A camera of up to 2.72 kg and 120 mm width stands on this part, which tilts with it. Distances count forward from the front face of a vertical slide bar.

- The bar is 31.75 mm wide and 6.35 thick, and the shelf slides along it.
- A carriage under the shelf has four 6-32 threads: two at 4.8 mm, 12 mm either side of centre, and two beside the bar at −3.2 mm, 19.05 mm either side. There the carriage is 44.45 mm wide.
- The head's pan axis lies at 76.2 mm. The camera should stand over it, but bodies differ, so its 1/4-20 screw needs a wide choice of places both ways.
- Room: up to 140 mm forward and 100 mm across.
- Weight matters.
- 500 a year, used dry, indoors and out.

A flat plate with many slots gives the choice of places and saves weight together. It is milled from 3/16 inch 6061-T6 plate, 4.76 mm thick, and anodised black. It reaches 127 mm forward and is 88.9 mm wide, tapering to the carriage's 44.45 mm.

Eight columns of slots, 6.75 mm wide at 12.7 mm pitch, take the camera screw. One column lies exactly over the pan axis. Each has slots of 26, 26 and 16 mm, and every second column is turned end for end, so that nearly every place blocked by a web is open in the next. The slots save about 44 g.

The weakest line is the column nearest the bar, where 20.9 mm of metal is left. With the camera over the pan axis it sees 26.7 × 50.8 / 79 = 17 MPa.

At the back a fork, 32.5 mm wide inside, straddles the bar. Two screws go into its tips and two in front. It stands 1 mm off the bar's face, so that its rounded inner corners clear the bar's edges.

CAD program (CadQuery, mm):

```python
"""Shelf."""

import cadquery as cq

IN = 25.4
EDGE = 0.3  # broken edges
CLEAR_D = 3.7
SLIDE_T = IN / 4
SHELF_L, SHELF_T, SHELF_TAPER = 5.25 * IN, 3 / 16 * IN, 7 / 8 * IN
SHELF_W, SHELF_R = 3.5 * IN, 2
FORK_W, FORK_GAP, FORK_R = 32.5, 1, 1.6  # the gap keeps the fork's round corners off the slide's edges
COLUMNS, COLUMN_PITCH, FIRST_COLUMN = 8, IN / 2, IN / 2
CAMERA_SLOT_W = 6.75  # for the camera's 1/4-20 screw, which is left out
CAMERA_SLOTS, SLOT_WEB = (26, 26, 16), 4.4
CARRIAGE_W = 1.75 * IN
CARRIAGE_T = 3 / 8 * IN
SHELF_SCREW_X, SHELF_SCREW_Y = -SLIDE_T - CARRIAGE_T / 2, 12
FORK_SCREW_X, FORK_SCREW_Y = -SLIDE_T / 2, 0.75 * IN
SHELF_HOLES = [(x, side * y) for x, y in ((SHELF_SCREW_X, SHELF_SCREW_Y), (FORK_SCREW_X, FORK_SCREW_Y)) for side in (-1, 1)]


def shelf_blank():
    """x = 0 is level with the slide's back."""
    half = [(-SLIDE_T - FORK_GAP, FORK_W / 2), (0, FORK_W / 2), (0, CARRIAGE_W / 2), (-SHELF_TAPER, SHELF_W / 2), (-SHELF_L, SHELF_W / 2)]
    return (
        cq.Workplane("XY")
        .polyline(half + [(x, -y) for x, y in half[::-1]])
        .close()
        .extrude(-SHELF_T)
        .edges("|Z")
        .filter(lambda e: e.Center().x < -SHELF_TAPER + EDGE)
        .fillet(SHELF_R)
        .edges("|Z")
        .filter(lambda e: -SLIDE_T - 2 * FORK_GAP < e.Center().x < -SLIDE_T)
        .fillet(FORK_R)
    )


def camera_slots():
    """Middle and length of each slot; every second column is turned end for end."""
    span = sum(CAMERA_SLOTS) + SLOT_WEB * (len(CAMERA_SLOTS) - 1)
    return [
        ((FIRST_COLUMN - SHELF_L + column * COLUMN_PITCH, (-1) ** column * (sum(CAMERA_SLOTS[:k]) + k * SLOT_WEB + (length - span) / 2)), length)
        for column in range(COLUMNS)
        for k, length in enumerate(CAMERA_SLOTS)
    ]


shelf = shelf_blank().faces(">Z").edges().chamfer(EDGE)

slots = cq.Workplane("XY")
for middle, length in camera_slots():
    slots = slots.moveTo(*middle).slot2D(length, CAMERA_SLOT_W, 90)
shelf = shelf.cut(slots.extrude(-SHELF_T))

result = shelf.pushPoints(SHELF_HOLES).hole(CLEAR_D)
```
